One gear is wanted for two jobs in a tracked kit robot: lifting the arm, and, as back-to-back pairs, forming the four track wheels.

- Arm: meshes with an 8-tooth pinion of glass-filled nylon (PA6-GF30), of module 1, shifted by +0.3, tip diameter 10.3 mm, at 32 mm centres. Ratio 7 to 1.
- Arm load: 1.4 N m at most, turning slowly with stops.
- Arm fastening: a 7.9 mm bush on the axis and one M4 screw 16 mm off it.
- Wheels: the two driven ones have a 7.9 mm hub pilot on the axis, and M4 screws 8 mm off it on both sides. The two idlers have a 7.9 mm bush in each gear, and no screws.
- Track: its inner teeth fit 84 grooves, 1.3 mm deep, on a 53 mm circle. It pulls with 11 N at most.
- A pair is 14 mm wide, and its grooves must line up.
- Dry, unlubricated, handled by pupils.
- 18,000 a year.

At 18,000 a year a mould pays, and acetal runs dry against nylon. The pinion's glass fibres wear it faster than plain nylon would, so the arm gear's wear is still to be tested. A ratio of 7 gives 56 teeth, shifted by -0.3 to keep the 32 mm centres.

The 7 mm thickness is shared: 3.5 mm of gear teeth and 3.5 mm of fine grooves. The pinion's tips pass the grooved part by 32 - 5.15 - 26.5 = 0.35 mm. The arm's 1.4 N m puts 50 N on a tooth, so the roots are rounded.

Two 2.3 mm pegs on the grooved face enter 2.4 mm holes of the facing gear, which lines up a pair's grooves. The bore is 8 mm, and 4.1 mm holes lie on an 8 mm grid round it. A shallow dish, 0.5 mm deep, seats screw heads and the bush's flange.

The web is 2 mm thick with four windows edged by ribs, and most of the rim is 2.5 mm. Thick spots remain: about 5 mm across between the hub's holes, and 4.5 mm where the rim swells inward at four places. Acetal shrinks by about 2%, so they can sink by about 0.1 mm. The gate belongs in the hub, with a long holding pressure, which feeds the hub's spots. It can't feed the rim's four, as the 2 mm web before them sets first. These swells carry no hole or screw and should be left out, which makes the rim 2.5 mm all round. The seats and teeth of the first mouldings are to be measured at all these spots. The mould parts behind the teeth.

The model, in FreeCAD:

```python
"""Gear. A spur gear with a fine pulley behind it: one lifts the arm, two make a wheel."""

import math
import FreeCAD as App
import Part
from FreeCAD import Vector

PITCH, HOLE, BIG_HOLE, LEAD_IN = 8, 4.1, 8, 0.3
MODULE = 1
GEAR_TEETH = 56
SHIFT = 0.3
BACKLASH = 0.12
GEAR_T, GEAR_FACE, GEAR_WEB, ROOT_ROUND = 7, 3.5, (2, 4), 0.4
GEAR_PEG_D, GEAR_PEG_H, GEAR_PEG_CORE = 2.3, 2, 5  # two pegs clock a wheel's gears to each other
GEAR_DISH_R, GEAR_DISH = 12.2, 0.5  # the seat of screw heads, spacers and bush on the toothed side
GEAR_HUB_R, GEAR_RIM_R, GEAR_LOBE_R, GEAR_BOSS_R, GEAR_PIN_HOLE, GEAR_PIN_AT = 13.8, 24, 4.2, 3.6, 2.4, 4.6
GEAR_WINDOW, GEAR_RIB = ((15.6, 2.2), (19, 5), (21.6, 4)), 1  # corners on one side of a window: radius, across
PULLEY_TEETH, PULLEY_R, PULLEY_DEPTH, PULLEY_GROOVE = 84, 26.5, 1.3, (1.5, 0.7)  # the pinion's tips pass it by 0.35
UP = Vector(0, 0, 1)


def polar(r, degrees):
    return Vector(r * math.cos(math.radians(degrees)), r * math.sin(math.radians(degrees)), 0)


def gear_outline(module, teeth, shift=0, first=0, round_root=0.4):
    """Involute teeth of 20 degrees, one of them at the angle first."""
    pitch_r, step = module * teeth / 2, 360 / teeth
    base_r, root_r = pitch_r * math.cos(math.radians(20)), pitch_r + module * (shift - 1.25)
    tip_r = pitch_r + module * (1 + shift)
    involute = lambda r: math.tan(math.acos(base_r / r)) - math.acos(base_r / r)
    thick = module * (math.pi / 2 + 2 * shift * math.tan(math.radians(20))) - BACKLASH
    half = lambda r: math.degrees(thick / (2 * pitch_r) + involute(pitch_r) - involute(max(r, base_r)))
    low_r = max(base_r, root_r + round_root)
    flank = (low_r, (low_r + tip_r) / 2, tip_r)
    edges = []
    for at in (first + k * step for k in range(teeth)):
        start, end = at + half(low_r), at + step - half(low_r)
        edges += [
            Part.Arc(*[polar(r, at - half(r)) for r in flank]).toShape(),
            Part.LineSegment(polar(tip_r, at - half(tip_r)), polar(tip_r, at + half(tip_r))).toShape(),
            Part.Arc(*[polar(r, at + half(r)) for r in reversed(flank)]).toShape(),
            Part.Arc(polar(low_r, start), polar(root_r + 0.1, at + step / 2), polar(low_r, end)).toShape(),
        ]
    return Part.Face(Part.Wire(edges))


def outline_of(points):
    """A polygon in the XY plane."""
    return Part.Face(Part.makePolygon([Vector(x, y, 0) for x, y in [*points, points[0]]]))


def mirrored(points):
    """Half an outline and its image across the first axis."""
    return [*points, *[(u, -v) for u, v in reversed(points)]]


def around(shape, count, first=0):
    """Copies of a shape, evenly turned about the gear's axis."""
    return [shape.rotated(Vector(0, 0, 0), UP, first + k * 360 / count) for k in range(count)]


def slot(length, r):
    """A slot along x, its length taken between the centres of its ends."""
    a = length / 2
    return Part.Face(Part.Wire([
        Part.LineSegment(Vector(-a, -r, 0), Vector(a, -r, 0)).toShape(),
        Part.Arc(Vector(a, -r, 0), Vector(a + r, 0, 0), Vector(a, r, 0)).toShape(),
        Part.LineSegment(Vector(a, r, 0), Vector(-a, r, 0)).toShape(),
        Part.Arc(Vector(-a, r, 0), Vector(-a - r, 0, 0), Vector(-a, -r, 0)).toShape(),
    ]))


GEAR_PEGS = [(s * GEAR_PIN_AT, s * GEAR_PIN_AT) for s in (-1, 1)]

# inset and grown again, the window gets round corners
window = outline_of(mirrored(GEAR_WINDOW)).makeOffset2D(-0.8).makeOffset2D(0.8)
rib = window.makeOffset2D(GEAR_RIB)

arm = slot(4 * PITCH, GEAR_LOBE_R).extrude(UP * GEAR_T)
boss = Part.makeCylinder(GEAR_BOSS_R, GEAR_T, Vector(PITCH, PITCH, 0))
lobe = Part.makeCylinder(GEAR_LOBE_R, GEAR_T, Vector(GEAR_RIM_R + 2.2, 0, 0))
recess = Part.makeCylinder(GEAR_RIM_R, GEAR_T).cut([
    Part.makeCylinder(GEAR_HUB_R, GEAR_T),
    arm,
    arm.rotated(Vector(0, 0, 0), UP, 90),
    *around(boss, 4),
    *around(lobe, 4),
])

gear = gear_outline(MODULE, GEAR_TEETH, -SHIFT, round_root=ROOT_ROUND).extrude(UP * GEAR_FACE)

groove = outline_of(mirrored([
    (PULLEY_R - PULLEY_DEPTH, PULLEY_GROOVE[1] / 2),
    (PULLEY_R + 0.01, PULLEY_GROOVE[0] / 2),
])).extrude(UP * (GEAR_T - GEAR_FACE))
pulley = Part.makeCylinder(PULLEY_R, GEAR_T - GEAR_FACE).cut(around(groove, PULLEY_TEETH))
part = gear.fuse(pulley.translated(UP * GEAR_FACE)).removeSplitter()

part = part.cut(recess.translated(UP * (GEAR_WEB[0] - GEAR_T)))
part = part.cut(Part.makeCone(GEAR_DISH_R + 0.1, GEAR_DISH_R, GEAR_DISH))
part = part.cut(recess.translated(UP * GEAR_WEB[1]))

rib = rib.extrude(UP * (GEAR_T - GEAR_WEB[1] - GEAR_RIB)).translated(UP * GEAR_WEB[1])
part = part.fuse(around(rib, 4, 45)).removeSplitter()

holes = [Part.makeCylinder(BIG_HOLE / 2, GEAR_T)]
holes += around(window.extrude(UP * GEAR_T), 4, 45)
for x, y in ((PITCH, 0), (2 * PITCH, 0), (PITCH, PITCH)):
    holes += around(Part.makeCylinder(HOLE / 2, GEAR_T, Vector(x, y, 0)), 4)
holes += [Part.makeCylinder(GEAR_PIN_HOLE / 2, GEAR_T, Vector(x, -y, 0)) for x, y in GEAR_PEGS]
part = part.cut(holes)

peg = Part.makeCylinder(GEAR_PEG_D / 2, GEAR_PEG_H)
peg = peg.makeChamfer(LEAD_IN, [e for e in peg.Edges if e.BoundBox.ZMin > GEAR_PEG_H / 2])
part = part.fuse([peg.translated(Vector(x, y, GEAR_T)) for x, y in GEAR_PEGS])
part = part.cut([Part.makeCylinder(GEAR_PIN_HOLE / 2, GEAR_PEG_CORE, Vector(x, y, 0)) for x, y in GEAR_PEGS])

result = part.removeSplitter()
Part.show(result)
```
